On top of a robot arm's elbow housing, an 8 mm access hole needs a lid that a fitter can take off.

- Datum: the hole's centre. Around it lies a flat, milled seat, 24 mm square with R3.5 corners, slightly sunk into the housing.
- Four M3 threads surround the hole on a 16 mm square, through an aluminium wall that is 5 mm thick as cast and 4.1 to 4.4 mm under the milled seat.
- The lid must keep out a 1 mm wire (IP40).
- It carries no load but knocks, and is handled with bare hands.
- Workshop air with oil mist; no paint that chips.
- 800 a year, with no tooling of its own.

A flat piece of stainless steel 304 does this job: it needs no paint, and a laser cuts it without tooling. Tumbling then takes off the sharp edges, as hands touch it.

The lid is 23 mm square, which leaves 0.5 mm to the edge of the seat on each side. Its R3 corners clear the seat's R3.5 corners. Four 3.4 mm holes on the 16 mm square take M3 button screws. Their centres lie 3.5 mm from the edges, so a head of 5.7 mm stays wholly on the lid.

At 1.5 mm thick it spans only an 8 mm hole between screws 16 mm apart, so it stays flat on its seat without a gasket. It is symmetrical and fits either way up, in any quarter turn.

CAD program (build123d, mm):

```python
"""Elbow service lid."""

import math
from build123d import *

LID_T = 1.5
LID_PITCH = 16
CLEAR = {3: 3.4, 4: 4.5, 5: 5.5, 6: 6.6}
Z = Vector(0, 0, 1)
PLAN = (Plane.XY, Z)


def polar(r, angle, at=(0, 0)):
    return at[0] + r * math.cos(math.radians(angle)), at[1] + r * math.sin(math.radians(angle))


def circle_of(pcd, n, start=None):
    return [polar(pcd / 2, (180 / n if start is None else start) + k * 360 / n) for k in range(n)]


def toward(place, way=Z):
    return (place * Pos(way)).position - place.position


def disc(d, *at):
    with BuildSketch() as s:
        with Locations(*(at or [(0, 0)])):
            Circle(d / 2)
    return s.sketch


def rounded(corners):
    """A polygon of (x, y) or (x, y, radius)."""
    if sum(a[0] * b[1] - a[1] * b[0] for a, b in zip(corners, corners[1:] + corners[:1])) < 0:
        corners = corners[::-1]
    with BuildSketch() as s:
        Polygon(*[c[:2] for c in corners], align=None)
        for x, y, r in (c for c in corners if len(c) > 2 and c[2] > 0):
            fillet(s.vertices().sort_by_distance((x, y, 0))[0], r)
    return s.sketch


def oblong(x0, x1, y0, y1, r=0):
    return rounded([(x0, y0, r), (x1, y0, r), (x1, y1, r), (x0, y1, r)])


def square(w, h, r=0, at=(0, 0)):
    return oblong(at[0] - w / 2, at[0] + w / 2, at[1] - h / 2, at[1] + h / 2, r)


def laid(sketch, where, level):
    return (Pos(where[1] * level) * where[0].location if isinstance(where, tuple) else where * Pos(0, 0, level)) * sketch


def pad(sketch, where, a, b, mode=Mode.ADD, taper=0):
    """Draws a sketch out from level a to level b."""
    way = (where[1] if isinstance(where, tuple) else toward(where)) * math.copysign(1, b - a)
    faces = [f if f.normal_at().dot(way) > 0 else -f for f in laid(sketch, where, a).faces()]
    return extrude(faces, abs(b - a), dir=None if taper else way, taper=taper, mode=mode)


sketch = square(LID_PITCH + 7, LID_PITCH + 7, 3) - disc(CLEAR[3], *circle_of(LID_PITCH * math.sqrt(2), 4))
t = LID_T

with BuildPart() as p:
    pad(sketch, PLAN, 0, t)

result = p.part
```
